This part closes the water outlet on top of a pool robot. The pump sends about 8.5 m³/h up through it, and the jet's reaction holds the robot on walls: we want at least 5 N.

Datum is the flat top of the outlet, 80 mm across. The throat below is 66.6 mm in diameter at the top, 66.8 mm at 9 mm down, and then opens to 68.2 mm. The impeller turns 37 mm below the datum, and fingers must not reach it. The water lifts the part with less than 10 N.

The owner should be able to pull it out to clear the impeller, without tools. It sits in sun and chlorinated water. Yearly need: 20,000.

Thrust sets the open area. At 2.36 l/s, 5 N needs 2.1 m/s, so no more than about 11 cm² may be open. A hub of 20 mm radius, one ring and eight spokes would leave about 14 cm² and only 4 N. Closing one quarter brings it to 10.5 cm² and 5.3 N. The widest slot is 5.6 mm, which keeps fingers out.

It is a single ASA moulding, for the sun. A 74 mm flange rests on the outlet. Three legs, 6 mm wide, reach down the throat, and their barbs catch about 0.3 mm under its lower edge. That is enough against 10 N, and ramps on the barbs let go when it is pulled. Each leg takes about 6 N to bend in by 0.47 mm, which the ramp and a friction of 0.3 turn into 14 N of pull. A straight pull thus takes some 40 N, and wet fingers slip off the 5 mm peg on the hub, which is smooth and narrows upward. So the flange has a tab opposite the shut quarter, 15 mm wide and 3 mm thick, that reaches 8 mm past the outlet's edge. The deck lies 24 mm lower there, and a finger under the tab frees the barbs with less than 20 N: it lifts 81 mm from the flange's far edge, where two barbs lie 54 mm from that edge and one 4 mm, so it takes 14 × (2 × 54 + 4) / 81 = 19 N. The peg then helps to lift the grille out.

Once the grille is out, nothing keeps the impeller from being started, and fingers can reach it. The grille can only warn of this: its shut quarter bears the words "UNPLUG FIRST" in raised letters, 4 mm high.

Windows in the flange above the barbs let the mould form them without slides.

CAD program (CadQuery, mm):

```python
"""Outlet grille."""

import math
import cadquery as cq

DRAFT = 1
OUTLET_R = 40
GRILLE_R = 37
THROAT_R = 33.3
THROAT_L = 9

# Letters, as strokes between the keys of a number pad with 1 at its lower left
STROKES = {"U": "17 13 39", "N": "17 73 39", "P": "17 79 69 46", "L": "17 13", "G": "79 17 13 36 56",
           "F": "17 79 45", "I": "28", "R": "17 79 69 46 53", "S": "79 47 46 36 13", "T": "79 28"}


def tan(degrees):
    return math.tan(math.radians(degrees))


def flared(width, y0, y1, z0, z1, draft):
    """A pocket: its sizes hold at the first z, and it widens toward the second."""
    e = abs(z1 - z0) * tan(draft)
    return (
        cq.Workplane("XY", origin=(0, (y0 + y1) / 2, z0))
        .rect(width, y1 - y0)
        .workplane(offset=z1 - z0)
        .rect(width + 2 * e, y1 - y0 + 2 * e)
        .loft(ruled=True)
    )


def turned(profile, angle=360):
    """An outline in radius and z, turned about z."""
    return cq.Workplane("XZ").polyline(profile).close().revolve(angle, (0, 0, 0), (0, 1, 0))


def around(shape, count, start=0.0):
    solid = shape.val()
    return cq.Workplane("XY").polarArray(0, start, 360, count).eachpoint(lambda loc: solid.moved(loc))


def lettering(text, y):
    """A row of letters, 4 high and raised by 0.5 from the top at z = 3; their lowest strokes run along y."""
    letters, e = cq.Workplane("XY"), 0.3
    for k, letter in enumerate(text):
        x = 3.5 * (k - (len(text) - 1) / 2) - 1
        for stroke in STROKES[letter].split():
            (v0, u0), (v1, u1) = sorted((1.7 * ((int(key) - 1) // 3), (int(key) - 1) % 3) for key in stroke)
            flat = v0 == v1
            corners = ((u0 - e, v0 - e), ((u1 if flat else u0) + e, v0 - e), (u1 + e, v1 + e), ((u0 if flat else u1) - e, v1 + e))
            letters = letters.union(cq.Workplane("XY", origin=(x, y, 2.5)).polyline(corners).close().extrude(1))
    return letters


r, barb = THROAT_R - 0.15, 0.05 - THROAT_L
leg = ((r - 2.2, 0.5), (r - 0.1, 0.5), (r - 0.1, barb), (r + 0.6, barb - 0.6), (r + 0.6, barb - 1.1), (r - 0.4, barb - 3.6), (r - 1.25, barb - 3.6))

rim = turned(((r - 2, 3), (GRILLE_R - 1, 3), (GRILLE_R, 2), (GRILLE_R, 0), (r, 0), (r - 0.1, -2.5), (r - 1.9, -2.5)))
ring = cq.Workplane("XY").circle(27.2).circle(25.8).extrude(3)
hub = turned(((0, 5), (9.3, 5), (10, 4.3), (10.2, 2), (17, 2), (18, 3.5), (20, 3.5), (20.2, 0), (8.4, 0), (8.2, 3), (0, 3)))
spoke = cq.Workplane("XY", origin=(0, 19, 0)).box(1.4, r - 20, 3, centered=(True, False, False))
# one quarter shut, toward -Y
shut = turned(((19, 0), (r - 1, 0), (r - 1, 3), (19, 3)), 90).rotate((0, 0, 0), (0, 0, 1), 225)
# finger peg
peg = cq.Workplane("XY", origin=(-9, 11, 1)).circle(2.5).extrude(9, taper=3)
# tab to pry it off by
tab = (
    cq.Workplane("XY", origin=(0, (GRILLE_R + OUTLET_R + 3) / 2, 0))
    .placeSketch(cq.Sketch().rect(15, OUTLET_R - GRILLE_R + 13).vertices().fillet(3))
    .extrude(3, taper=DRAFT)
)

grille = (
    rim.union(around(spoke, 8))
    .union(ring)
    .union(hub)
    .union(shut)
    .union(peg)
    .union(tab)
    .union(lettering("UNPLUG", -25.2))  # warning on the shut quarter
    .union(lettering("FIRST", -31))
)

# snap legs, whose ramps let go when it is pried
leg_root = cq.Workplane("XY", origin=(0, r - 3.1, 0)).box(10, 2.1, 3, centered=(True, False, False))
snap_leg = cq.Workplane("YZ").polyline(leg).close().extrude(3, both=True)
window = flared(6.4, THROAT_R - 0.25, THROAT_R + 0.9, barb, 4, 3.2)

result = (
    grille.cut(around(flared(8.4, r - 4, r + 1, 0, -3, DRAFT), 3, 60))
    .union(around(leg_root, 3, 60))
    .union(around(snap_leg, 3, 60))
    .cut(around(window, 3, 60))
)
```
